- Sits on the rear end of a robot's turning forearm tube and houses two belt drives.
- Depths run rearward from the rear face of the tube's 80 mm bearing ring, which this part must clamp.
- Tube: 56 mm bore, six M5 threads on a 68 mm circle, one of them at (34, 0).
- Two 10 mm shafts at (0, ±18.25), each in a 22 × 6 mm bearing near depth 21. Their pulleys measure 41.5 mm over the flanges; belts run at 38 and 54.5.
- Motor pulleys at (0, ±46.75), 17 mm over the belt. A steel plate at depth 69 carries both motors, 2.3 kg each, on four screws at (±41, ±32).
- Belts and pulley screws must be reachable from the +x side.
- End stops: fixed buffers meet this part on its +y side, at radius 74, depth 3, 8 mm either side of x = 0, with 1.15 kN. The lug between them reaches back to 9.5.
- 1,000 a year.

The belts need a deep tray with an open back, which a die forms without cores. I gravity cast it in A356 and mill both sides; 1.2° of draft outside and 1.5° inside let it out.

The tray is 96 × 166 mm, with a 10 mm floor that holds both shaft bearings. Its pocket is 86 mm wide at the middle, which gives the heads of the six tube screws room on the floor and leaves 5 mm of wall at the rim. The steel plate closes the back.

A round boss reaches forward to the bearing ring and clamps it, while a short spigot centres the part in the tube. The tray's front stays at depth 11, so it passes the fixed lug by 1.5 mm.

A cast lug on the front meets the buffers. It is 16 mm wide where they touch. A window 48 mm wide in the +x wall lets a driver reach the pulley screws, and takes a screwed cover.

The model, in CadQuery:

```python
"""Motor carrier. z runs forward along the tube; the brief's depth 0 lies at z = -9, and depth 69 at z = -78."""

import math
import cadquery as cq


def polar(radius, angle, centre=(0, 0)):
    return (centre[0] + radius * math.cos(math.radians(angle)), centre[1] + radius * math.sin(math.radians(angle)))


def bolt_circle(diameter, count, start=0, centre=(0, 0)):
    return [polar(diameter / 2, start + 360 * k / count, centre) for k in range(count)]


def corners(x, y, centre=(0, 0)):
    return [(centre[0] + i * x, centre[1] + j * y) for i, j in ((1, 1), (-1, 1), (-1, -1), (1, -1))]


DRAFT = 2
LEAD_IN = 0.5
TIGHT, PILOT = 0.01, 0.12  # interference of a bearing ring (k5 on the shaft, M7 in the bore); play of a milled pilot
PITCH = {3: 0.5, 4: 0.7, 5: 0.8, 6: 1, 8: 1.25, 10: 1.5}
ELBOW_BACK = -9
ROLL_STOP_R, ROLL_STOP_Z, ROLL_LUG = 74, -12, 8  # a lug on the motor carrier, and its half width
TUBE_END_SCREWS = bolt_circle(68, 6)
TUBE_BORE = 56
GEAR_MODULE, PINION_TEETH, WRIST_TEETH = 0.8, 14, 52
BEVEL_X, SHAFT_X = 26, 6
SHAFT_Y = math.sqrt((GEAR_MODULE * (PINION_TEETH + WRIST_TEETH) / 2) ** 2 - (BEVEL_X - SHAFT_X) ** 2)
SHAFT_R = math.hypot(SHAFT_X, SHAFT_Y)
PACK_SHAFTS = [(0, -SHAFT_R), (0, SHAFT_R)]
PACK_SIZE, PACK_CORNER, PACK_FRONT, PACK_FLOOR, PACK_BACK = (96, 166), 28, -20, -30, -78
PACK_SCREWS, PACK_DRAFT = corners(41, 32), 1.2
BELT_WINDOW, BELT_COVER_SCREWS = (48, -32), [(33, 0), (-33, 0)]  # width and top of the way in to belts and pulleys


def rounded(x, y, radius):
    """A rectangle, its corners rounded."""
    return cq.Sketch().rect(x, y).vertices().fillet(radius)


def threads(face, spots, d, depth):
    """Threaded holes into a face, with their run-out below."""
    pitch = PITCH[d]
    holes = cq.Workplane(face).pushPoints(spots).circle(d / 2).extrude(-depth)
    run_outs = cq.Workplane(face).pushPoints(spots).circle((d - pitch) / 2).extrude(-depth - 2 * pitch)
    return holes.union(run_outs)


# Casting
pack = (
    cq.Workplane("XY")
    .placeSketch(rounded(*PACK_SIZE, PACK_CORNER))
    .extrude(PACK_FRONT - PACK_BACK, taper=PACK_DRAFT)
    .faces(">Z").edges().fillet(8)
    .translate((0, 0, PACK_BACK))
)

root = ROLL_LUG + (ROLL_STOP_Z - PACK_FLOOR) * math.tan(math.radians(DRAFT))
roll_lug = (
    cq.Workplane("XY")
    .placeSketch(rounded(2 * root, 15, 1.5))
    .extrude(ROLL_STOP_Z + 6 - PACK_FLOOR, taper=DRAFT)
    .translate((0, ROLL_STOP_R - 0.5, PACK_FLOOR))
)

flange = (
    cq.Workplane("XY")
    .circle(44)
    .extrude(ELBOW_BACK - PACK_FRONT + 8, taper=3)
    .translate((0, 0, PACK_FRONT - 8))
)
pilot = cq.Workplane("XY", origin=(0, 0, ELBOW_BACK)).circle((TUBE_BORE - PILOT) / 2).extrude(3)

# The outline stretched round a middle circle and a smaller one at each end
middle_r, end_r, end_y = 43, 20, 56
lean = math.degrees(math.asin((middle_r - end_r) / end_y))
pocket = (
    cq.Workplane("XY")
    .moveTo(*polar(middle_r, -lean))
    .threePointArc((middle_r, 0), polar(middle_r, lean))
    .lineTo(*polar(end_r, lean, (0, end_y)))
    .threePointArc((0, end_y + end_r), polar(end_r, 180 - lean, (0, end_y)))
    .lineTo(*polar(middle_r, 180 - lean))
    .threePointArc((-middle_r, 0), polar(middle_r, 180 + lean))
    .lineTo(*polar(end_r, 180 + lean, (0, -end_y)))
    .threePointArc((0, -end_y - end_r), polar(end_r, -lean, (0, -end_y)))
    .close()
    .extrude(PACK_FLOOR - PACK_BACK + 1, taper=1.5)
    .faces(">Z").edges().fillet(2.5)
    .translate((0, 0, PACK_BACK - 1))
)

belt_window = (
    cq.Workplane("XY")
    .rect(40, BELT_WINDOW[0])
    .extrude(BELT_WINDOW[1] - PACK_BACK, taper=1.5)
    .faces(">Z").edges().fillet(2)
    .translate((40, 0, PACK_BACK))
)

casting = pack.union(roll_lug).union(flange).union(pilot).cut(pocket).cut(belt_window)

# Shaft bores and their bearing seats
shaft_bores = cq.Workplane("XY", origin=(0, 0, PACK_FLOOR)).pushPoints(PACK_SHAFTS).circle(17 / 2).extrude(29)
seat_r = (22 - TIGHT) / 2
bearing_seat = (
    cq.Workplane("XZ")
    .polyline([(0, 0), (seat_r + LEAD_IN, 0), (seat_r, LEAD_IN), (seat_r, 6), (0, 6)])
    .close()
    .revolve(360, (0, 0, 0), (0, 1, 0))
)

# Tube end screws and the room for their heads
screw_holes = cq.Workplane("XY", origin=(0, 0, ELBOW_BACK)).pushPoints(TUBE_END_SCREWS).circle(5.5 / 2).extrude(-22)
screw_heads = cq.Workplane("XY", origin=(0, 0, PACK_FLOOR - 1)).pushPoints(TUBE_END_SCREWS).circle(10 / 2).extrude(2)

# Threads in the back face and in the drafted flank, under the belt cover
back_face = cq.Plane(origin=(0, 0, PACK_BACK), xDir=(1, 0, 0), normal=(0, 0, -1))
slope = math.radians(PACK_DRAFT)
belt_cover_seat = cq.Plane(
    origin=(PACK_SIZE[0] / 2 - 25 * math.sin(slope), 0, PACK_BACK + 25 * math.cos(slope)),
    xDir=(0, 1, 0),
    normal=(math.cos(slope), 0, math.sin(slope)),
)

piece = casting.cut(shaft_bores)
for x, y in PACK_SHAFTS:
    piece = piece.cut(bearing_seat.translate((x, y, PACK_FLOOR)))

result = (
    piece
    .cut(screw_holes)
    .cut(screw_heads)
    .cut(threads(back_face, PACK_SCREWS, 4, 12))
    .cut(threads(belt_cover_seat, BELT_COVER_SCREWS, 4, 9.5))
)
```
